Light passes between a monochromator and the sample side through this tube. Design one piece for both monochromators, 1,200 a year.

Datum is the housing wall's outer face; inward is towards the slits. The wall is about 8.4 mm thick and has an M24 x 1.5 through hole. The slit disc turns 22 mm inward of the datum, and light must pass it only through its slit, at most 10 x 5.6 mm.

Outward, a flat black sheet with a 20 to 24 mm opening stands at 56 mm. A foam ring, 26 mm inside, 38 mm outside and 4 mm thick, seals the joint when pressed to 3 mm. One of the two tubes also holds a silica lens, 25 mm across and 5 mm thick, cemented near the outer end. Facing that tube, a silica window, 25 mm across and 2 mm thick, is cemented over the opening on the sheet's near side, inside the foam ring. The lens needs 23 mm of clear aperture. Inner walls mustn't glare.

The tube has to screw into the wall, reach the disc and meet the foam. It is turned from aluminium 6061 and black anodised.

The inner nose is 21 mm across, so it passes through the M24 thread. It ends 21.5 mm inward, 0.5 mm from the turning disc, which leaves only a thin gap for stray light. Its 18 mm bore clears the 10 mm slit.

The thread runs out into a relief at the shoulder, so the 32 mm body seats flat on the wall and the length is fixed by that face. The body is 53 mm long. That leaves 3 mm to the sheet at 56, just what the foam ring wants, and 1 mm to the window.

Beyond the wall the bore opens to 23 mm, the lens's clear aperture. A 25.1 mm recess, 7 mm deep, takes the 5 mm lens and keeps it 2 mm below the rim, away from the foam. The other tube leaves the recess empty.

The part in CadQuery (millimetres):

```python
"""Beam tube."""

import cadquery as cq

SLIT_Y = -190
TUB_FACE = -212
SLIT_GAP = 0.5
PORT_NOSE = SLIT_Y - TUB_FACE - SLIT_GAP
TUBE_BORE, NOSE_D = 18, 21
TUBE_L = 53
TUBE_D = 32
TUBE_THREAD = 24
LENS_SEAT = 7
TUBE_SPIGOT = (-8, -2.5)


r, m, bore, nose, (end, relief), seat = TUBE_D / 2, TUBE_THREAD / 2, TUBE_BORE / 2, NOSE_D / 2, TUBE_SPIGOT, TUBE_L - LENS_SEAT

# a nose up to the slit disc, M24 x 1.5 in the housing, a seat for a 25 mm lens at the other end
result = (
    cq.Workplane("XZ")
    .polyline([
        (bore, -PORT_NOSE), (nose, -PORT_NOSE), (nose, end), (m - 1, end), (m, end + 1), (m, relief),
        (m - 1.1, relief), (m - 1.1, 0), (r, 0), (r, TUBE_L),
        (12.55, TUBE_L), (12.55, seat), (11.5, seat), (11.5, 3), (bore, 3),
    ])
    .close()
    .revolve(360, (0, 0, 0), (0, 1, 0))
)
```
